A terminal box sits astride the round steel barrel of our alternator, 640 mm in diameter. Please design its rear end wall. Heights and widths are from the shaft's axis.

- **Extent:** 70 to 654 mm high, just under the lid; 337 mm to the near side, 450 mm to the far.
- **Near side:** a removable sheet panel. **Far side:** the breaker box, 314 mm deep. Both have 8 mm holes for M6 bolts, 19 mm in front of the wall's rear face, at heights 110, 270, 420 and 575 mm.
- **Lid:** its rim overlaps the wall outside. Two M6 screws enter at 641 mm, 250 mm to the near side and 350 mm to the far side.

Boxes, breaker and bars weigh about 90 kg. Two end walls share this: 90 × 9.81 / 2 = 440 N each, with engine vibration. Protection is IP23. 400 a year.

The wall has to stand on a cylinder and offer bolting faces on both sides. I cut it by laser from 3 mm mild steel, fold it and weld it to the barrel. 

A cut-out of 320 mm radius fits it over the barrel. That gives about 860 mm of seam, so the load spreads along the thin wall.

Both upright edges are folded forward, 32 mm deep. These flanges stiffen the wall and carry the 6.6 mm holes for panel and breaker box. Behind each of the eight holes, inside the terminal box, an M6 weld nut is welded on, so that the bolts can be driven from outside. If the whole 440 N hung at the breaker box's mid-depth, the moment would be 440 × 0.157 = 69 N m. Over the 465 mm between top and bottom bolts, that is a pull of only 150 N.

The two lid screws go into M6 threads in the sheet itself. The upper edge stays plain, because the lid's rim covers it. The wall is painted with the frame, its threads masked.

CAD program (build123d, mm):

```python
"""Terminal box back."""

import math
from build123d import *

X, Y, Z = Vector(1, 0, 0), Vector(0, 1, 0), Vector(0, 0, 1)
CUT = Mode.SUBTRACT


def grid(us, vs):
    return [(u, v) for u in us for v in vs]


BARREL_R = 320
BOX_X, BOX_Y, BOX_Z, WALL_T = (425, 960), (-337, 450), (70, 654), 3
BOX_BOLTS = grid((BOX_X[0] + 19, BOX_X[1] - 19), (110, 270, 420, 575))
LID_BOLTS = [(y, BOX_Z[1] - 13) for y in (-250, 350)]
AXES = {"X": X, "Y": Y, "Z": Z}


def spot(axis, u, v, along):
    """A point from its place along an axis and the two other coordinates, in the order x, y, z."""
    return Vector(*{"X": (along, u, v), "Y": (u, along, v), "Z": (u, v, along)}[axis])


def bent_line(points, radii, closed=False):
    """Straights through the points, with an arc of the given radius in each corner."""
    points, corners, edges = [Vector(p) for p in points], [], []
    for k, (p, r) in enumerate(zip(points, radii)):
        if r and (closed or 0 < k < len(points) - 1):
            a, b = (points[k - 1] - p).normalized(), (points[(k + 1) % len(points)] - p).normalized()
            half = math.acos(a.dot(b)) / 2
            corners.append((p + a * (r / math.tan(half)), p + (a + b).normalized() * (r / math.sin(half) - r), p + b * (r / math.tan(half))))
        else:
            corners.append((p,))
    for corner, following in zip(corners, corners[1:] + [corners[0] if closed else None]):
        if len(corner) == 3:
            edges.append(Edge.make_three_point_arc(*corner))
        if following and (following[0] - corner[-1]).length > 1e-6:
            edges.append(Edge.make_line(corner[-1], following[0]))
    return Wire(edges)


def sketch(axis, outline, along):
    """A face square to the axis; each corner is (u, v) or (u, v, radius)."""
    return Face(bent_line([spot(axis, *c[:2], along) for c in outline], [c[2] if len(c) > 2 else 0 for c in outline], True))


def prisms(axis, outlines, start, end, mode=Mode.ADD):
    extrude([sketch(axis, o, min(start, end)) for o in outlines], abs(end - start), AXES[axis], mode=mode)


def prism(axis, outline, start, end, mode=Mode.ADD):
    prisms(axis, [outline], start, end, mode)


def rounds(axis, places, d, start, end, mode=Mode.ADD):
    """Round bosses of diameter d along an axis."""
    faces = [Face(Wire.make_circle(d / 2, Plane(spot(axis, *p, min(start, end)), z_dir=AXES[axis]))) for p in places]
    extrude(faces, abs(end - start), AXES[axis], mode=mode)


def holes(axis, places, d, start, end):
    rounds(axis, places, d, start, end, CUT)


CENTRE = [(0, 0)]


def folded(axis, line, t, start, end, r=None):
    """Sheet bent along the axis: line runs on one face, the metal lies to its left, r is the inside radius."""
    r, points = r or t, [Vector(*p) for p in line]
    ways = [(b - a).normalized() for a, b in zip(points, points[1:])]
    face, back = [], []
    for p, a, b in zip(points, ways[:1] + ways, ways + ways[-1:]):
        turn = a.cross(b).Z
        q = p + Z.cross(a + b) * (t / (1 + a.dot(b)))
        face.append((p.X, p.Y, 0 if abs(turn) < 1e-9 else r + t * (turn > 0)))
        back.append((q.X, q.Y, 0 if abs(turn) < 1e-9 else r + t * (turn < 0)))
    prism(axis, face + back[::-1], start, end)


def mirrored(part, about=Plane.XZ):
    with BuildPart() as other:
        add(part.mirror(about))
    return other.part


def end_wall():
    """Straddles the barrel; x = 0 is its outer face, and its flanges point to +x."""
    y0, y1 = BOX_Y
    folded("Z", [(32, y1), (0, y1), (0, y0), (32, y0)], WALL_T, *BOX_Z)
    holes("X", CENTRE, 2 * BARREL_R, 0, WALL_T)
    holes("Y", [(x - BOX_X[0], z) for x, z in BOX_BOLTS[:4]], 6.6, y0, y1)
    holes("X", LID_BOLTS, 6, 0, WALL_T)


with BuildPart() as wall:
    end_wall()

result = mirrored(wall.part, Plane.YZ)
```
